- Needed: 600 a year, for a chip holder with adjustable spring clips.
- The piece stands on an acrylic plate, clamps an M4 screw that comes up through a 4.5 mm hole, and carries a clip's root 9 mm above the plate.
- The screw is tightened to 0.4 N m, about 500 N. Keep the pressure on the acrylic under 20 MPa.
- Datum: the screw's axis. The clip's eye is 10.5 mm across and 0.5 mm thick, with a 4.3 mm hole.
- A thumb nut above presses on the eye with a flat ring from 2.2 to 3.15 mm radius. Fingers at full force tighten it to 0.6 N m, about 750 N.
- Tightened, the nut must clamp the eye flat. Backed off, it lets the eye tilt, and turning it must not drag the clip round.
- The plate's edge is 8 mm from the axis.
- Water, detergent, 4 to 50 °C.

To stop the nut dragging the clip before it seats, the seat must grip further out than the nut does, so the flange is as wide as the eye, 10.5 mm, and bears out to 5.15 mm radius. To clamp the eye flat, the seat must also reach in under the nut's ring. A recess 5.5 mm across and 0.3 mm deep starts the seat at 2.75 mm radius, a 0.4 mm overlap. A wider recess, past 6.3 mm, would let a hard-tightened nut dish the eye.

Below the 2 mm flange the body narrows to 9 mm. Its flat foot spreads 500 N over about 45 mm², or 11 MPa on the acrylic. But a thumb nut tightened harder than the screw unloads the collar's thread, and its whole 750 N then goes through the foot: 17 MPa. An 8 mm body would leave the foot 32 mm² and put 23 MPa on the acrylic, about 3 MPa over the limit. The wider foot alone doesn't save the plate: the screw's 7.6 mm head pulls on the acrylic from below with the same 750 N over about 30 mm², or 25 MPa. So whoever chooses the screw is asked for one with a 9.4 mm flanged head (ISO 7380-2), and the plate's designer is asked to widen its counterbore from 8 to 10 mm, which gives 53 mm² and 14 MPa. Until both are changed, a nut tightened at full force overloads the acrylic under the screw's head.

The M4 thread runs right through, with both mouths chamfered so that the faces stay flat.

It is turned from brass, which doesn't gall on a stainless screw, and nickel-plated. Foot, flange and thread come from one chucking, the recessed seat from a second.

CAD program (build123d, mm):

```python
"""Collar. Tapped M4 through: it draws the stud's head against the plate, and its recessed flange carries the long clip."""

from build123d import *

LONG_ROOT_W = 10.5
STUD_D = 4
COLLAR_D, COLLAR_H = 9, 9
SEAT_D, SEAT_T, RECESS_D, RECESS_DEPTH = LONG_ROOT_W, 2, 5.5, 0.3
EDGE = 0.2
SEAT_EDGE = 0.1
STANDING = (Align.CENTER, Align.CENTER, Align.MIN)
HANGING = (Align.CENTER, Align.CENTER, Align.MAX)


def rims(part):
    """The round edges, lowest first."""
    return part.edges().filter_by(GeomType.CIRCLE).sort_by(Axis.Z)


with BuildPart() as collar:
    with Locations((0, 0, COLLAR_H)):
        Cylinder(SEAT_D / 2, SEAT_T, align=HANGING)
    chamfer(rims(collar), SEAT_EDGE)
    Cylinder(COLLAR_D / 2, COLLAR_H, align=STANDING)
    chamfer(rims(collar)[0], SEAT_EDGE)
    with Locations((0, 0, COLLAR_H)):
        CounterBoreHole(STUD_D / 2, RECESS_D / 2, RECESS_DEPTH)
    chamfer(rims(collar).group_by(SortBy.RADIUS)[0], EDGE)

result = collar.part
```
